This part carries a car's parking brake lever on the floor. Positions are from the lever's pivot: x up, y rearward, z right, in mm.

- Floor at x = -57.5; M8 bolts at y = -18 and 36, z = -34.5; an 8 mm clip hole at y = -62 on that line.
- A 5 mm toothed plate, centred on z = 0, is riveted on through 8 mm holes at (5.5, -59) and (35.5, 53).
- The cable sheath bears at (-25, 84, 0), its axis rising 10° rearward: 15 mm hole, with an 8 mm keyhole centred 10 mm above.
- The arm swings within z = ±8.5, its tail 56 mm about the pivot. It must stop on edges from (32.2, -59.0) to (28.8, -49.7) and from (26.2, 29.8) to (44.8, 32.6).
- A 5 mm switch hole at (5, 52).
- Sheath thrust 3,300 N forward, balanced through the plate.
- Damp, road salt; 150,000 a year.

One sheet can join floor, toothed plate and sheath, so the thrust closes inside the part. I press it from S355, trim it, pierce the holes after forming and zinc plate it.

The wall stands at z = -14.5, clear of the arm. Two sloped pads rise 12 mm from it to meet the plate, and their trimmed edges stop the arm.

The thrust acts 16.75 mm from the wall's middle: 55 Nm over a width of about 64 mm, or some 255 MPa at 4.5 mm thickness. At 3 mm it would be about 550 MPa, beyond the 355 MPa yield.

The foot turns away from the arm on an 11 mm radius, with two darts across the bend to stiffen it. A side flange braces the rear flange. It splays by 30° from the fore-and-aft line, so its bend runs out at the wall's edge and needs no relief slot.

The part in CadQuery (millimetres):

```python
"""Bracket."""

from math import atan2, cos, degrees, hypot, radians, sin, tan
import cadquery as cq

HANDLE_ANGLE = -76
SWING = 52  # ends between two clicks, so the last tooth can be unloaded and released


def polar(radius, angle):
    return radius * cos(radians(angle)), radius * sin(radians(angle))


def turned(point, angle):
    return polar(hypot(*point[:2]), degrees(atan2(point[1], point[0])) + angle)


def between(a, b, share):
    return a[0] + (b[0] - a[0]) * share, a[1] + (b[1] - a[1]) * share


SECTOR_RIVET = (8, (22, 2.5), (13, 3))
PLATE_T = 5
SECTOR_RIVETS = [(5.5, -59), (35.5, 53)]
TOP_EDGE = [(50, 62, 5), (-3, 28.5, 8)]
LOW_EDGE = [(50, 15.5, 10), (93, 20, 12)]
BRACKET_T, BRACKET_R = 4.5, 4
PAD_Z, WALL_Z, PAD_SLOPE, PAD_CORNER_R = -PLATE_T / 2, -14.5, 50, 9
PADS = [(-22.5, -33, -1), (12, 0, 1)]  # the corner at the foot of each slope, and the way the pad runs
FOOT_X, FOOT_R, FOOT_Z = -57.5, 11, -45.5  # the foot stands below the tail's swing
FRONT_Y, FOOT_END = -71.5, 57
SIDE_AT, SIDE_ANGLE = (-55, 66.5), 60  # the side flange splays, so that its bend runs out at the wall's edge, close to the rear flange, and needs no relief
FLANGE_AT, FLANGE_ANGLE, FLANGE_CORNER_R, FLANGE_TOP = (-25, 84), -10, 6, 15
DARTS, DART_TIP, DART_L, DART_R, DART_BLEND, DART_ANGLE = (48, -55.5), -28, 36, 3.5, 0.5, 10
FORM_X, FORM_Y, FORM_Z, FORM_TOP = 70, 105, 65, 25  # how far the form runs from the pivot, past the trimmed rim
STOP_PLAY = 0.1  # degrees
DOWN_STOP = [turned(between(*LOW_EDGE, share), HANDLE_ANGLE - STOP_PLAY) for share in (0.35, 0.12)]
UP_STOP = [turned(between(*TOP_EDGE, share), HANDLE_ANGLE + SWING + STOP_PLAY) for share in (0.72, 0.42)]
BRACKET_PLAN = [(-60, FRONT_Y), (14, FRONT_Y, 8), (*DOWN_STOP[0], 2), (*DOWN_STOP[1], 2), (8, -39, 6), (8, -10, 10), (17, 10, 10), (17, 28.5, 4),
                (*UP_STOP[0], 2), (*UP_STOP[1], 2), (48, 65, 12), (24, 65, 8), (20, 78, 8), (8, 87), (-56, 98),
                (-44, 71, 30), (-44, FOOT_END, 6), (-60, FOOT_END)]
BRACKET_END = [(-60, -60), (60, -60), (60, -2), (12, -2, 3), (3, FLANGE_TOP, 14), (-36, FLANGE_TOP, 4), (-41, -2.5, 9), (-60, -2.5)]
BRACKET_SIDE = [(-80, 20), (-80, FOOT_Z), (47, FOOT_Z, 6), (53, -34, 6), (70, -26), (100, -26), (100, 20)]
WINDOW, WINDOW_W = [(-22, -3), (-9, 17.5)], 24
SWITCH_HOLE, SWITCH_HOLE_D = (5, 52), 5  # for the screw of a warning switch
SHEATH_Z, SHEATH_D, KEY_D, KEY_AT = 0, 15, 8, 10  # seat of the cable sheath's end fitting, with 3 of flat all round
BOLTS, BOLT_Z, BOLT_HOLE = (36, -18), -34.5, 9  # clearance holes for the car's M8 floor bolts
CLIP_Y, CLIP_HOLE = -62, 8


def outline(sketch, corners):
    """A closed wire on a workplane through corners (x, y) or (x, y, radius)."""
    points = [cq.Vector(*c[:2]) for c in corners]
    for i, (point, corner) in enumerate(zip(points, corners)):
        radius = corner[2] if len(corner) > 2 else 0
        if not radius:
            sketch = sketch.lineTo(point.x, point.y) if i else sketch.moveTo(point.x, point.y)
            continue
        before = (points[i - 1] - point).normalized()
        after = (points[(i + 1) % len(points)] - point).normalized()
        half = before.getAngle(after) / 2
        start = point + before * (radius / tan(half))
        middle = point + (before + after).normalized() * (radius / sin(half) - radius)
        end = point + after * (radius / tan(half))
        sketch = sketch.lineTo(start.x, start.y) if i else sketch.moveTo(start.x, start.y)
        sketch = sketch.threePointArc((middle.x, middle.y), (end.x, end.y))
    return sketch.close()


def across(x):
    """The workplane parallel to the floor at x; its own axes are the piece's y and z."""
    return cq.Workplane("YZ", origin=(x, 0, 0))


def face_at(body, point):
    """The face of a body nearest to a point."""
    vertex = cq.Vertex.makeVertex(*point)
    return body.newObject([min(body.faces().vals(), key=lambda f: f.distance(vertex))])


def bracket_form(depth):
    """A block whose top is the pressed sheet's near face (depth 0) or far face (depth BRACKET_T)."""
    wall, inner, outer = WALL_Z - depth, BRACKET_R + depth, BRACKET_R + BRACKET_T - depth
    shift = depth * tan(radians(PAD_SLOPE / 2))
    side, flange = [
        (at[0] + polar(depth, angle + 90)[0], at[1] + polar(depth, angle + 90)[1])
        for at, angle in ((SIDE_AT, SIDE_ANGLE), (FLANGE_AT, FLANGE_ANGLE))
    ]
    side_slope, flange_slope = tan(radians(SIDE_ANGLE)), tan(radians(FLANGE_ANGLE))
    corner_x = (flange[1] - side[1] + side[0] * side_slope - flange[0] * flange_slope) / (side_slope - flange_slope)
    start = (-FORM_X, side[1] + (-FORM_X - side[0]) * side_slope)
    corner = (corner_x, side[1] + (corner_x - side[0]) * side_slope)
    end = (FORM_X, flange[1] + (FORM_X - flange[0]) * flange_slope)

    form = cq.Workplane(origin=(0, 0, -FORM_Z)).box(2 * FORM_X, 2 * FORM_Y, FORM_Z + wall, centered=(True, True, False))
    # the sector's two pads
    for x, y, way in PADS:
        pad = (
            cq.Workplane(origin=(x + shift + FORM_X, y + way * (shift + FORM_X), wall))
            .rect(2 * FORM_X, 2 * FORM_X)
            .extrude(PAD_Z - WALL_Z, taper=90 - PAD_SLOPE)
            .edges("not (|X or |Y)").fillet(PAD_CORNER_R - depth)
            .faces(">Z").edges().fillet(outer)
        )
        form = form.union(pad)
    # the side and rear flanges
    flanges = outline(
        cq.Workplane(origin=(0, 0, wall)),
        [start, (*corner, FLANGE_CORNER_R + depth), end, (FORM_X, FORM_Y), (-FORM_X, FORM_Y)],
    ).extrude(FORM_TOP - wall)
    form = form.union(flanges).intersect(cq.Workplane().box(2 * FORM_X, 2 * FORM_Y, 2 * FORM_Z))
    form = (
        face_at(form, (0, 0, wall))
        .add(face_at(form, (*flange, 0)))
        .edges()
        .filter(lambda e: abs(e.Center().x) < FORM_X - 1 and e.Center().y > 1 - FORM_Y and e.Center().z < PAD_Z + 1)
        .fillet(inner)
    )
    # the foot, and the darts across its bend
    foot = outline(
        cq.Workplane("XZ", origin=(0, FOOT_END + 1 + depth, 0)),
        [(-FORM_X, -FORM_Z), (FOOT_X + depth, -FORM_Z), (FOOT_X + depth, wall, FOOT_R - depth), (DART_TIP, wall), (DART_TIP, FORM_TOP), (-FORM_X, FORM_TOP)],
    ).extrude(2 * FORM_Y)
    form = form.cut(foot)
    along, up = polar(1, DART_ANGLE), polar(1, DART_ANGLE + 90)
    for y in DARTS:
        dart = (
            cq.Workplane(cq.Plane(origin=(DART_TIP, y, WALL_Z), xDir=(up[0], 0, up[1]), normal=(along[0], 0, along[1])))
            .workplane(offset=1 - DART_L)
            .moveTo(DART_R, 0)
            .circle(DART_R + depth)
            .extrude(DART_L)
        )
        form = form.cut(dart)
        form = face_at(form, (FOOT_X + FOOT_R, y, WALL_Z)).edges().fillet(DART_BLEND + BRACKET_T - depth)
    return form


bracket = bracket_form(0).cut(bracket_form(BRACKET_T))
for plane, rim in (("XY", BRACKET_PLAN), ("XZ", BRACKET_END), ("YZ", BRACKET_SIDE)):
    bracket = bracket.intersect(outline(cq.Workplane(plane), rim).extrude(FORM_Y, both=True))

window_l = hypot(WINDOW[1][0] - WINDOW[0][0], WINDOW[1][1] - WINDOW[0][1])
window_angle = degrees(atan2(WINDOW[1][1] - WINDOW[0][1], WINDOW[1][0] - WINDOW[0][0]))
wall_holes = (
    cq.Workplane()
    .pushPoints([between(*WINDOW, 0.5)]).slot2D(window_l + WINDOW_W, WINDOW_W, window_angle)
    .pushPoints(SECTOR_RIVETS).circle(SECTOR_RIVET[0] / 2)
    .pushPoints([SWITCH_HOLE]).circle(SWITCH_HOLE_D / 2)
    .extrude(-FORM_TOP)
)
foot_holes = (
    across(FOOT_X)
    .pushPoints([(y, BOLT_Z) for y in BOLTS]).circle(BOLT_HOLE / 2)
    .pushPoints([(CLIP_Y, BOLT_Z)]).circle(CLIP_HOLE / 2)
    .extrude(BRACKET_T)
)
sheath_seat = (
    cq.Workplane(cq.Plane(origin=(*FLANGE_AT, SHEATH_Z), xDir=(*polar(1, FLANGE_ANGLE), 0), normal=(*polar(1, FLANGE_ANGLE - 90), 0)))
    .circle(SHEATH_D / 2).extrude(2 * BRACKET_T, both=True)
    .moveTo(KEY_AT, 0).circle(KEY_D / 2).extrude(2 * BRACKET_T, both=True)
)
bracket = bracket.cut(wall_holes).cut(foot_holes).cut(sheath_seat)

result = bracket
```
